This housing bends at the end of a welding robot's forearm and holds the drive that twists the torch. Sizes count from the bend axis and the centreline.

On the right, a reducer turns it: 44 mm output, face 31 mm out, six M5 threads on a 27 mm circle. Between two of them, 17.5 mm from the axis, a 3 mm dowel sets the angle. An M8 plug in the middle of the output comes out for grease and a hexagon key. On the left runs a 42 x 7 mm bearing, its outer face 33 mm out, on a hollow pin that brings two leads. The twist drive bolts on 90 mm ahead, with a 60 mm spigot 3 mm long and four M4 screws 25 mm to each side and 37 mm up and down. Its 40 mm square motor reaches back to 3 mm ahead of the axis, with plugs 25 mm up. The fitter ties and plugs the leads by hand.

The forearm's sides are 70 mm apart, and its end is 98 mm behind. Through its left side, 36 mm above the axis, a 4 mm pin goes into the housing to set the bend to zero. Load: 19 N m from the tool at rest, 56 N m at the drive's peak. 1,500 a year.

The motor lies just ahead of the bend axis, so the body is a box round it, cast in A356 and parted on its mid-plane. It is 66 mm wide, 2 mm clear of the forearm on each side.

Both side walls are 9 mm thick. On the left that holds the 7 mm bearing and a 2 mm shoulder. On the right it allows a 2 mm seat for the reducer's output, a 5 mm web under the six screws and a 2 mm spot face. At the peak those screws share 56 / 0.0135 = 4.1 kN, about 0.7 kN each, which their friction carries.

The room inside is 48 mm wide. It is open in front, so the motor slides in with its drive, and on top, so fingers reach the leads; M3 threads there take a cover. The top rear corner lies 80 mm from the axis and swings clear of the forearm. At the lower rear, the body is rounded to 46 mm about the axis.

CAD program (FreeCAD, mm):

```python
"""Wrist body."""

import math
import FreeCAD as App
import Part
from FreeCAD import Vector

FORE = Vector(1, 0, 0)
LEFT = Vector(0, 1, 0)
RIGHT = Vector(0, -1, 0)
UP = Vector(0, 0, 1)
DRAFT = 1.5
STOCK = 3  # on cast faces that are milled
LEAD = 0.5  # lead-in chamfer of seats and spigots
SPOT = 2  # depth of a spot face
BEARING_GRIP = 0.01  # N7 seat of a ball bearing
PITCH = {3: 0.5, 4: 0.7, 5: 0.8, 6: 1, 8: 1.25, 10: 1.5, 12: 1.75}
CLEAR = {3: 3.4, 4: 4.5, 5: 5.5, 6: 6.6, 8: 9, 10: 11, 12: 13.5}
DOWEL = {3: 8, 4: 10, 6: 20, 8: 20}  # ISO 2338: length; half of it is pressed in


def polar(radius, angle, y=0):
    """A point at that angle about the bend axis."""
    return Vector(radius * math.cos(math.radians(angle)), y, radius * math.sin(math.radians(angle)))


def tangent(point, radius, hand):
    """Where a line from the point touches the circle."""
    bearing = math.atan2(point.z, point.x)
    return polar(radius, math.degrees(bearing + hand * math.acos(radius / math.hypot(point.x, point.z))))


def lobe(radius, *corners):
    """Corners (x, z), anticlockwise, closed by two tangents and the far side of a circle."""
    points = [Vector(x, 0, z) for x, z in corners]
    start, end = tangent(points[-1], radius, 1), tangent(points[0], radius, -1)
    middle = (start + end).normalize() * radius
    path = [end] + points + [start]
    edges = [Part.LineSegment(a, b).toShape() for a, b in zip(path, path[1:])]
    edges.append(Part.Arc(start, middle, end).toShape())
    return Part.Wire(edges)


def drill(mouths, out, d, depth):
    """Flat-bottomed holes; out is the way out of the metal."""
    return [Part.makeCylinder(d / 2, depth + STOCK, mouth + out * STOCK, out * -1) for mouth in mouths]


def seat(mouth, out, d, depth):
    """A fit, with a lead-in."""
    lead_in = Part.makeCone(d / 2 - 1, d / 2 + LEAD + 1, LEAD + 2, mouth - out * (LEAD + 1), out)
    return drill([mouth], out, d, depth) + [lead_in]


def tap(mouths, out, d, depth):
    """A blind thread is drilled three pitches deeper."""
    return drill(mouths, out, d, depth) + drill(mouths, out, d - PITCH[d], depth + 3 * PITCH[d])


# strain wave reducer, high-torque unit 17 with crossed roller bearing
REDUCER_OUTPUT = 44
OUTPUT_PCD = 27
OUTPUT_COUNT = 6
OUTPUT_SCREW = 5
REDUCER_DOWEL = (3, 17.5)  # diameter, and radius of its place between two screws of the output

BEND_Y = -31  # output face of the bend reducer
BEND_ZERO = 36  # a 4 mm pin goes through the forearm's left side into the wrist when the bend stands at zero
WRIST_BEARING = (30, 42, 7, 33.8)
WRIST_HALF, WRIST_R, WRIST_TOP, WRIST_BACK, WRIST_FRONT, WRIST_WALL = 33, 46, 61, -52, 90, 9
NOSE_SPIGOT = 60
NOSE_SCREWS = [(y, z) for y in (-25, 25) for z in (-37, 37)]
CENTRE_PLUG = 8  # in the middle of the reducer's output: grease goes in there, and the key of the wave generator's screw
WRIST_INSIDE = WRIST_HALF - WRIST_WALL
OUTPUT_DEPTH = -BEND_Y - WRIST_INSIDE - SPOT
OUTPUT_MOUTHS = [polar(OUTPUT_PCD / 2, 360 * k / OUTPUT_COUNT, BEND_Y) for k in range(OUTPUT_COUNT)]
DOWEL_MOUTH = polar(REDUCER_DOWEL[1], -180 / OUTPUT_COUNT, BEND_Y)
NOSE_MOUTHS = [Vector(WRIST_FRONT, y, z) for y, z in NOSE_SCREWS]
COVER_MOUTHS = [Vector(x, y, WRIST_TOP) for x in (WRIST_BACK + 10, WRIST_FRONT - 8) for y in (-20, 20)]
WRIST_HOLES = (
    seat(Vector(0, -WRIST_HALF, 0), RIGHT, REDUCER_OUTPUT, WRIST_HALF + BEND_Y)
    + drill(OUTPUT_MOUTHS, RIGHT, CLEAR[OUTPUT_SCREW], OUTPUT_DEPTH + 2)
    + drill([DOWEL_MOUTH], RIGHT, REDUCER_DOWEL[0], DOWEL[REDUCER_DOWEL[0]] / 2 + 1 + 2)
    + drill([Vector(0, BEND_Y, 0)], RIGHT, CLEAR[CENTRE_PLUG], OUTPUT_DEPTH + 2)
    + drill([Vector(0, WRIST_HALF, BEND_ZERO)], LEFT, 4, 5)
    + drill([Vector(0, WRIST_HALF, 0)], LEFT, WRIST_BEARING[1] - 3, WRIST_HALF + WRIST_INSIDE + SPOT)
    + seat(Vector(0, WRIST_HALF, 0), LEFT, WRIST_BEARING[1] - BEARING_GRIP, WRIST_BEARING[2])
    + seat(Vector(WRIST_FRONT, 0, 0), FORE, NOSE_SPIGOT, 4)
    + tap(NOSE_MOUTHS, FORE, 4, 11)
    + tap(COVER_MOUTHS, UP, 3, 9)
)


def wrist_blank():
    """A body cast on the parting y = 0, with rounded edges."""
    ahead, top = WRIST_FRONT + STOCK, WRIST_TOP + STOCK
    parting = lobe(WRIST_R, (ahead, -WRIST_R), (ahead, top), (WRIST_BACK, top))
    inset = WRIST_HALF * math.tan(math.radians(DRAFT))
    r = WRIST_R - inset
    # the sloping back moves in square to itself
    touch = tangent(Vector(WRIST_BACK, 0, top), WRIST_R, 1)
    back = (WRIST_R * r - (top - inset) * touch.z) / touch.x
    flank = lobe(r, (ahead - inset, -r), (ahead - inset, top - inset), (back, top - inset))
    blank = Part.makeLoft([flank.translated(RIGHT * WRIST_HALF), parting, flank.translated(LEFT * WRIST_HALF)], True, True)
    edges = [e for e in blank.Edges if abs(e.CenterOfMass.y) > WRIST_HALF - 0.01]
    return blank.makeFillet(5, edges)


def wrist_room():
    """Room of the twist motor, open on top and in front"""
    x0, x1, top = 14 - WRIST_R, WRIST_FRONT - 16, WRIST_TOP + 2 * STOCK
    room = Part.makeBox(x1 - x0, 2 * WRIST_INSIDE, 2 * WRIST_TOP, Vector(x0, -WRIST_INSIDE, top - 2 * WRIST_TOP))
    room = room.makeFillet(6, [e for e in room.Edges if e.BoundBox.ZLength > 1])
    profile = lobe(WRIST_R - 8, (WRIST_FRONT, 8 - WRIST_R), (WRIST_FRONT, 2 * WRIST_TOP), (8 - WRIST_R, 2 * WRIST_TOP))
    profile.translate(RIGHT * WRIST_HALF)
    room = room.common(Part.Face(profile).extrude(LEFT * (2 * WRIST_HALF)))
    window = Part.makeBox(35, 44, 51, Vector(WRIST_FRONT + 2 * STOCK - 35, -22, -22))
    window = window.makeFillet(8, [e for e in window.Edges if e.BoundBox.XLength > 1])
    return room.fuse(window).removeSplitter()


body = wrist_blank().cut(wrist_room())
# milled front and top
body = body.common(Part.makeBox(200, 200, 200, Vector(WRIST_FRONT - 200, -100, WRIST_TOP - 200)))
for hole in WRIST_HOLES:
    body = body.cut(hole)

result = body.removeSplitter()
Part.show(result)
```
